- Guards plugs and leads behind a welding robot's elbow from spatter and knocks. Plugs and motor are sealed themselves, but water must not stand inside.
- Datum: forearm axis on the elbow's rear face; x right and y up, seen from behind; depths run backward.
- Elbow face: 83 below, 109 above, 82 left, 163 right. M5 threads at (−56, 46), (58, 92), (132, 83), (97, −56). Below y −64 the elbow's strut curves backward.
- 60 square motor at (102, 41), 152 deep, its plugs reaching 40 below its axis.
- 32 tube on the datum axis, ending at 88.
- Four plugs at x ±11 and ±33, y 76, ending at 48; a hand must reach them.
- Two 25 conduits, 27 apart, enter at (148, −59), depth 84, rising forward at 42°.
- Four leads leave at (22, −44); their largest plug is 35 across.
- A feeder bracket stands at 138.
- 1,500 a year.

This is a deep shell with many openings, and it carries little but the conduits' pull. I sand cast it in A356 over one core, with a 5 mm wall. Its edge follows the elbow's outline, and its rear wall stands 84 mm back, well short of the bracket.

The motor pokes out through an 84 × 68 mm opening, set low so that its plugs pass as the hood slides on. The tube gets a 38 mm hole for a grommet, and the leads a 42 mm hole that lets the 35 mm plug through before a split insert closes it. A 78 × 39 mm window behind the four plugs takes a screwed hatch.

The conduits enter by a spout at their own angle, with a lip behind which their gland snaps. The foot is cut open over the strut, and that opening also drains most of the floor. It does not drain the spout: with the forearm level, the spout's inside reaches about 20 mm below the floor beside it, and water would stand on the gland. With the forearm raised, water would also stand against the rear wall, behind the opening. And the lower right screw's boss dams the floor from the rear wall to the elbow: between it and the spout, water would stand at whichever end is lower. So I drill four 8 mm drain holes: one through the spout's low end, 13 mm from its mouth, which leaves the lip whole; one through the floor under the tube, at depth 74; and two through the floor just right of that boss, at x 114, at depths 10 and 74. Only with the forearm raised more than 48° does some water stay at the spout's other end, until the forearm comes down.

The M5 screws sit deep in bosses grown from the walls, so short screws clamp only 12 mm of metal.

The model, in CadQuery:

```python
"""Hood. The origin lies on the elbow's pivot, with x forward, y to the left and z up; the brief's datum is at (196, 0, 200).
S, L, U and R are the robot's waist, shoulder, elbow and forearm axes."""

import math
import cadquery as cq

RISE = 200  # U to the R line


def back(x, y=0, z=0):
    return cq.Plane((x, y, z), (0, -1, 0), (-1, 0, 0))


def polar(r, angle):
    return r * math.cos(math.radians(angle)), r * math.sin(math.radians(angle))


CASE_REAR = 196
BELT_PITCH = 5  # HTD 5M, 9 wide
R_PULLEY_TEETH, R_MOTOR_TEETH, R_BELT = 56, 35, 450


def belt_span(length, teeth_a, teeth_b):
    """Distance between two pulleys under a belt of that length."""
    free = length - BELT_PITCH * (teeth_a + teeth_b) / 2
    return (free + math.sqrt(free ** 2 - 2 * (BELT_PITCH * (teeth_a - teeth_b) / math.pi) ** 2)) / 4


R_MOTOR_ANGLE = 158
R_MOTOR_SPOT = polar(belt_span(R_BELT, R_PULLEY_TEETH, R_MOTOR_TEETH), R_MOTOR_ANGLE)
R_REAR = back(CASE_REAR, 0, RISE)
REAR_FOOT = 136  # the rear face is milled above this; below it the strut's back rises into the case on a fillet
HOOD_REAR, HOOD_LUG = 112, 12  # the boss of its outer top screw stands out behind
HOOD_SCREWS = [(-56, 46), (58, 92), (132, 83), (97, -56)]  # M5
HOOD_GRIP = 12
HATCH_SCREWS = [(-26, 37), (32, 37), (3, 88)]  # M4
HOOD = [(HOOD_REAR, 124, 305.5, -76, 173), (140, 121, 306.5, -78.5, 177), (170, 119, 307.8, -80.5, 173), (CASE_REAR, 117, 309, -82, 163)]  # rows (x, bottom, top, left, right), parted at y = 0
HOOD_POWERS = 4.4, 2.4  # right and left of the parting: 2 an ellipse, 3 full, 6 nearly square
HOOD_EDGE = 8
HOOD_DRAFT = 1.5
HOOD_WALL = 5
SPOUT_AT = cq.Plane((112, -148, 141), (0, 1, 0), (-math.cos(math.radians(42)), 0, -math.sin(math.radians(42))))
GUIDE = 32
HOOD_HOLES = [(GUIDE + 6, back(HOOD_REAR, 0, RISE)), (42, back(HOOD_REAR, -22, 156))]
SPOUT_R, SPOUT_SPAN, SPOUT_LIP = 23, 44, 8  # the gland snaps behind the lip round its mouth
# Drain holes: one out through the spout's low end, and three up through the floor, at the brief's depth and x
DRAIN = 8
DRAINS = [(CASE_REAR - depth, -x) for depth, x in ((74, 0), (74, 114), (10, 114))]


def section(x, y0, y1, z0, z1, slope):
    """The outline across X at x: y0 to y1 wide at height 0, z0 to z1 high. Both halves lean in from there by slope, the draft."""
    y, half, edges = (y0 + y1) / 2, (y1 - y0) / 2, []
    for high, power in zip((z1, z0), HOOD_POWERS):
        lean = min(slope * abs(high), 0.6 * half)
        fine = []
        for k in range(401):
            t = k * math.pi / 400
            rise = abs(math.sin(t)) ** (2 / power) if 0 < k < 400 else 0
            across = math.copysign(abs(math.cos(t)) ** (2 / power), math.cos(t))
            fine.append(cq.Vector(x, y + (half - lean * rise) * across, high * rise))
        run = [0]
        for a, b in zip(fine, fine[1:]):
            run.append(run[-1] + (b - a).Length)
        points = [fine[0]]
        for k in range(1, 12):
            s = run[-1] * k / 12
            i = sum(r <= s for r in run) - 1
            points.append(fine[i] + (fine[i + 1] - fine[i]) * ((s - run[i]) / (run[i + 1] - run[i])))
        points.append(fine[-1])
        ways = [cq.Vector(0, -lean, way * high).normalized() * (run[-1] / 12) for way in (1, -1)]
        edges.append(cq.Edge.makeSpline(points, ways, parameters=list(range(13)), scale=False))
    return cq.Wire.assembleEdges(edges)


def rounded(row, depth):
    """Rows that close the first end over depth: flat, with an edge of that radius."""
    x, y0, y1, z0, z1 = row
    out = []
    for f in (0.12, 0.2, 0.3, 0.4, 0.5, 0.6, 0.7, 0.8, 0.87, 0.93, 0.97, 0.99, 1):
        edge = depth * (1 - f)
        out.append((x + depth * (1 - math.sqrt(1 - f * f)), y0 + edge, y1 - edge, z0 + edge, z1 - edge))
    return out


def even(rows):
    """Rows at even steps, on curves that pass through the given ones and never overshoot them: a loft through uneven sections bulges."""
    steps = [math.hypot(b[0] - a[0], max(abs(v - u) for u, v in zip(a[1:], b[1:]))) for a, b in zip(rows, rows[1:])]
    rates = [[(v - u) / h for u, v in zip(a, b)] for a, b, h in zip(rows, rows[1:], steps)]
    slopes = [rates[0], *([2 * p * q / (p + q) if p * q > 0 else 0 for p, q in zip(a, b)] for a, b in zip(rates, rates[1:])), rates[-1]]
    out, count = [], min(max(round(sum(steps) / 15), 20), 40)
    for i in range(count):
        s, k = i * sum(steps) / (count - 1), 0
        while k < len(steps) - 1 and s > steps[k]:
            s, k = s - steps[k], k + 1
        t, h = s / steps[k], steps[k]
        out.append([
            (1 + 2 * t) * (1 - t) ** 2 * a + t * (1 - t) ** 2 * h * p + t * t * (3 - 2 * t) * b + t * t * (t - 1) * h * q
            for a, b, p, q in zip(rows[k], rows[k + 1], slopes[k], slopes[k + 1])
        ])
    return out


def body(rows, wall=0):
    """A smooth solid along X through the rows, closed at the first one. With wall: the room inside, which runs past the open end."""
    if wall:
        inner = []
        for k, r in enumerate(rows):
            a, b = rows[max(k - 1, 0)], rows[min(k + 1, len(rows) - 1)]
            thick = [wall * math.hypot(1, (b[i] - a[i]) / (b[0] - a[0])) for i in range(1, 5)]
            inner.append((r[0], r[1] + thick[0], r[2] - thick[1], r[3] + thick[2], r[4] - thick[3]))
        rows = inner
        rows[0] = (rows[0][0] + wall, *rows[0][1:])
        rows[-1] = (rows[-1][0] + 1, *rows[-1][1:])
    rows = even(rounded(rows[0], HOOD_EDGE - wall) + rows[1:])
    wires = []
    for k, r in enumerate(rows):
        a, b = rows[max(k - 1, 0)], rows[min(k + 1, len(rows) - 1)]
        steep = min(math.hypot(1, max(abs(b[1] - a[1]), abs(b[2] - a[2])) / (b[0] - a[0])), 4)
        wires.append(section(*r, math.tan(math.radians(HOOD_DRAFT)) * steep))
    return cq.Workplane(obj=cq.Solid.makeLoft(wires)).rotate((0, 0, 0), (1, 0, 0), 90)


def spout(r, start, depth):
    """The spout's oblong, which widens by 2 degrees from its mouth inward."""
    wide = r + depth * math.tan(math.radians(2))
    return (
        cq.Workplane(SPOUT_AT)
        .workplane(offset=-start)
        .slot2D(SPOUT_SPAN + 2 * r, 2 * r, 90)
        .workplane(offset=-depth)
        .slot2D(SPOUT_SPAN + 2 * wide, 2 * wide, 90)
        .loft(ruled=True)
    )


def boss(x, y, angle):
    """A screw boss of radius 8 that widens to 11 at 30 from the screw."""
    lean = (8 - 11) / 30
    side = math.sqrt(1 - lean * lean)
    return (
        cq.Workplane(R_REAR)
        .transformed(rotate=(0, 0, angle), offset=(x, y, -10))
        .moveTo(8 * lean, -8 * side)
        .lineTo(30 + 11 * lean, -11 * side)
        .threePointArc((30 + 11, 0), (30 + 11 * lean, 11 * side))
        .lineTo(8 * lean, 8 * side)
        .threePointArc((-8, 0), (8 * lean, -8 * side))
        .close()
        .extrude(100)
    )


# Skin
lug_x, lug_y = HOOD_SCREWS[2]
lug_height = HOOD_WALL + HOOD_LUG
lug = cq.Workplane(
    obj=cq.Solid.makeCone(
        23 / 2,
        23 / 2 - lug_height * math.tan(math.radians(3)),
        lug_height,
        cq.Vector(HOOD_REAR + HOOD_WALL, -lug_x, RISE + lug_y),
        cq.Vector(-1, 0, 0),
    )
).faces("<X").edges().fillet(2)
skin = body(HOOD).union(spout(SPOUT_R, 0, 60)).union(lug)

# Room
room = body(HOOD, HOOD_WALL)
for (x, y), angle in zip(HOOD_SCREWS, (180, 90, 45, -80)):  # bosses that grow from the wall
    room = room.cut(boss(x, y, angle))
room = room.cut(spout(SPOUT_R, 0, 14))

mouth_r = SPOUT_R - SPOUT_LIP
mouth = (
    cq.Workplane(SPOUT_AT)
    .workplane(offset=1)
    .slot2D(SPOUT_SPAN + 2 * mouth_r, 2 * mouth_r, 90)
    .extrude(-2 * HOOD_WALL)
)
room = room.union(mouth).union(spout(SPOUT_R - HOOD_WALL, HOOD_WALL, 50))

for d, at in HOOD_HOLES:
    room = room.union(cq.Workplane(at).circle(d / 2).extrude(10, both=True))

motor_plate = (
    cq.Workplane("XY", origin=(CASE_REAR - 100, R_MOTOR_SPOT[0] - 34, RISE + R_MOTOR_SPOT[1] - 50))
    .box(30, 68, 84, centered=False)
    .edges("|X")
    .fillet(12)
)
hatch_window = (
    cq.Workplane("XY", origin=(HOOD_REAR - 10, -42, RISE + 43))
    .box(20, 78, 39, centered=False)
    .edges("|X")
    .fillet(14)
)
strut = (  # over the strut's back
    cq.Workplane("XY", origin=(146, -86, 110))
    .box(CASE_REAR + 20 - 146, 148, REAR_FOOT - 108, centered=False)
    .edges("|Z")
    .fillet(16)
)
room = room.union(motor_plate).union(hatch_window).union(strut)

hood = skin.cut(room)

# Screw holes
hood = (
    hood.copyWorkplane(cq.Workplane(back(HOOD_REAR - HOOD_LUG - 1 + 0, 0, RISE)))
    .pushPoints(HOOD_SCREWS)
    .cboreHole(5.5, 10, CASE_REAR - HOOD_GRIP - (HOOD_REAR - HOOD_LUG - 1))
)
hood = (
    hood.copyWorkplane(cq.Workplane(back(HOOD_REAR, 0, RISE)))
    .pushPoints(HATCH_SCREWS)
    .hole(4, HOOD_WALL + 1)
)

# Drains
spout_drain = cq.Solid.makeCylinder(DRAIN / 2, 30, SPOUT_AT.toWorldCoords((0, 35, -13)), SPOUT_AT.yDir)
floor_drains = cq.Workplane("XY", origin=(0, 0, 115)).pushPoints(DRAINS).circle(DRAIN / 2).extrude(30)
hood = hood.cut(cq.Workplane(obj=spout_drain)).cut(floor_drains)

result = hood
```
